At the front of a wheelchair drive unit, two upright frame plates must be held square to each other with their inner faces 172 mm apart. Taking heights from the floor and x from the middle, each frame plate has a slot 12.2 mm high and 8.2 wide centred at 94.5 and 4.5 mm screw holes at 81 and 108, and a top plate with 4.5 mm holes at x = ±74 lies across at 133; the frame plates end at about 66 here. The wheels stand outside the frame and tip its sides with up to 28 N m each, all of which this piece should be able to hold alone, in dry use, and ten are made a year.

A flat plate on edge is stiff in the direction in which the sides tip, and the laser cuts it complete with its locating tabs. I use 8 mm 6061-T6: it suits the slots and leaves room for M4 threads in the edges. The tabs are 12 mm long and 3.5 mm high and set the position; the screws clamp, and hold the sides against tipping.

The plate is 62 mm high. Its end threads lie 27 mm apart, so 28 N m puts about 28 / 0.027 = 1,040 N on one M4 screw, or 118 MPa in its thread.

A window of 136 × 44 mm takes out about 127 g, more than half the plate. The strips left above and below it are 10 and 8 mm high with their middles 53 mm apart, and carry 530 N each. The uprights beside it stay 18 mm wide, because the threads from the ends and from the top are all cut there, 10 mm deep; they bend to about 40 MPa.

The model, in OpenSCAD:

```openscad
// Cross plate. Lies flat: its x is from the middle of the frame, its y is the height from the floor, and z is its thickness.

$fn = 96;
eps = 0.01;

SIDES = [-1, 1];  // left, right
PITCH = 0.7;  // metric coarse thread, M4

TOP_Z = 133;
INNER_X = 86;
CROSS_T = 8;
CROSS_H = 62;
EDGE_THREAD = 10;  // depth of the M4 threads in the plates' edges
CROSS_SCREWS_Z = [81, 108];
CROSS_TOP_X = 74;
TAB_L = 12;
TAB_H = 3.5;
CROSS_TAB_Z = (CROSS_SCREWS_Z[0] + CROSS_SCREWS_Z[1]) / 2;

module oblong(x0, y0, x1, y1, r) {
    offset(r = r) offset(delta = -r)
        translate([x0, y0]) square([x1 - x0, y1 - y0]);
}

module cross_outline() {
    oblong(-INNER_X, TOP_Z - CROSS_H, INNER_X, TOP_Z, 1);
    // The tabs on both side edges
    oblong(-INNER_X - TAB_H, CROSS_TAB_Z - TAB_L / 2,
           INNER_X + TAB_H, CROSS_TAB_Z + TAB_L / 2, 1);
}

module cross_window() {
    oblong(-68, TOP_Z - CROSS_H + 8, 68, TOP_Z - 10, 10);
}

function tap_drill(size) = size - PITCH;

function drill_point(diameter) = diameter / 2 / tan(59);

// A tapped hole down from the origin, drilled three pitches deeper than its thread.
module blind_thread(size, depth) {
    core = tap_drill(size);
    deep = depth + 3 * PITCH;
    rotate_extrude()
        polygon([
            [0, eps],
            [0, -deep - drill_point(core)],
            [core / 2, -deep],
            [core / 2, -depth],
            [size / 2, -depth],
            [size / 2, eps]
        ]);
}

module edge_threads() {
    for (side = SIDES) {
        for (z = CROSS_SCREWS_Z)
            translate([side * INNER_X, z, CROSS_T / 2])
                rotate([0, side * 90, 0])
                    blind_thread(4, EDGE_THREAD);
        translate([side * CROSS_TOP_X, TOP_Z, CROSS_T / 2])
            rotate([-90, 0, 0])
                blind_thread(4, EDGE_THREAD);
    }
}

difference() {
    linear_extrude(CROSS_T)
        difference() {
            cross_outline();
            cross_window();
        }
    edge_threads();
}
```
